Please design the ceiling of a light-tight steel chamber. Electronics and a camera tower stand on top; no light may enter from there. 800 a year.

Datum: chamber centreline, front frame's outer face, ceiling's underside.
- Side walls: inner faces x = ±158 mm, running up to z = 8.5.
- Back wall: outer face y = 296.5, top z = −1.5.
- Front frame: rear face y = 1.5. Its opening ends at z = 4; a tab 250 mm wide rises to z = 52. Two 4.2 mm fascia screws pass through at x = ±110, z = 42.
- Tower: 90 mm square tube, 2 mm wall, at y = 138, about 1.6 kg with its optics. The camera looks down through it.
- Power supply: two M3 screws from below at x = −100, y = 111 and 189.
- Circuit board: four M3 pillars at x = 55 and 145, y = 170 and 240.
- Sealed wire grommets for 10 mm holes at (−140, 50), (140, 50) and (140, 30).

Every edge of this sheet is a possible light leak, so each one is either lapped or welded. The deck is 1.5 mm DC01, laser-cut with two bends, and powder-coated matt black after welding.

It is 316 mm wide and fits between the side walls, which stand 7 mm above its top as a land for the weld. The rear flange turns down outside the back wall and laps it by 12 mm. The front flange turns up behind the frame, closing the strip between ceiling and opening, and runs 20 mm past the opening's edge.

From the front flange a 240 mm wide tab rises to z = 52, behind the frame's own tab. The fascia screws pass through both in 5.5 mm holes and so tie the deck to the frame.

The camera's opening is 86 mm square, the same as the tube's bore, so no ledge narrows the view. The board's pillars are pressed into 4.2 mm holes; the supply's screws pass through 3.4 mm ones.

The model, in OpenSCAD:

```openscad
// Camera deck. Heights count from the bench under the cabinet:
// the ceiling's underside, the brief's z = 0, is at z = 391 here.

$fn = 96;

eps = 0.01;
SIDES = [-1, 1];
T = 1.5;
M = T / 2;  // from a face to the middle of the sheet
M3_CLEAR = 3.4;
M4_WIDE = 5.5;
CLINCH_M3 = 4.2;
FRAME_TOP = 443;
FRAME_TAB = 250;
CHIN = 420;
BOX_X = 158;
BOX_BACK = 295;
CEILING = 391;
DECK = CEILING + T;
AXIS_Y = 138;  // the optical axis, in the middle of the tower
TOWER = 90;
TOWER_T = 2;
CONTROL_HOLES = [90, 70];

CONTROL_AT = [100, 205];
SUPPLY_AT = [-100, 150];
DECK_GROMMETS = [[-140, 50], [140, 50], [140, 30]];
CHIN_SCREWS = [for (s = SIDES) [s * 110, FRAME_TOP - 10]];
CONTROL_SCREWS = [for (sx = SIDES, sy = SIDES)
    CONTROL_AT + [sx * CONTROL_HOLES[0] / 2, sy * CONTROL_HOLES[1] / 2]];
SUPPLY_SCREWS = [for (s = SIDES) SUPPLY_AT + [0, s * 39]];

y = BOX_BACK + T + M;
z = CEILING + M;
bore = TOWER - 2 * TOWER_T;
bend = 1.5 * T;  // radius at the middle of the sheet

function arc(centre, r, start, end, steps = $fn / 4) =
    [for (i = [0 : steps])
        let (a = start + (end - start) * i / steps)
        centre + r * [cos(a), sin(a)]];

// Side view of the folded sheet: chin up at the front, lip down at the back
module profile() {
    front = [T + M + bend, z + bend];
    back = [y - bend, z - bend];
    polygon(concat(
        [[T, CHIN - 5]],
        arc(front, bend + M, 180, 270),
        arc(back, bend - M, 90, 0),
        [[y - M, DECK - 15], [y + M, DECK - 15]],
        arc(back, bend + M, 0, 90),
        arc(front, bend - M, 270, 180),
        [[2 * T, CHIN - 5]]
    ));
}

module sheet() {
    translate([-BOX_X, 0, 0])
        rotate([90, 0, 90])
            linear_extrude(2 * BOX_X)
                profile();
    // tab that screws to the frame
    translate([-(FRAME_TAB - 10) / 2, T, CHIN - 5 - eps])
        cube([FRAME_TAB - 10, T, FRAME_TOP - CHIN + 5 + eps]);
}

// Holes down through the deck
module drill(seats, d) {
    for (p = seats)
        translate([p[0], p[1], CEILING - 1])
            cylinder(d = d, h = T + 2);
}

difference() {
    sheet();

    translate([0, AXIS_Y, CEILING - 1])
        linear_extrude(T + 2)
            offset(r = TOWER_T)
                square(bore - 2 * TOWER_T, center = true);

    drill(DECK_GROMMETS, 10);
    for (p = CHIN_SCREWS)
        translate([p[0], 2 * T + 1, p[1]])
            rotate([90, 0, 0])
                cylinder(d = M4_WIDE, h = T + 2);
    drill(SUPPLY_SCREWS, M3_CLEAR);
    drill(CONTROL_SCREWS, CLINCH_M3);
}
```
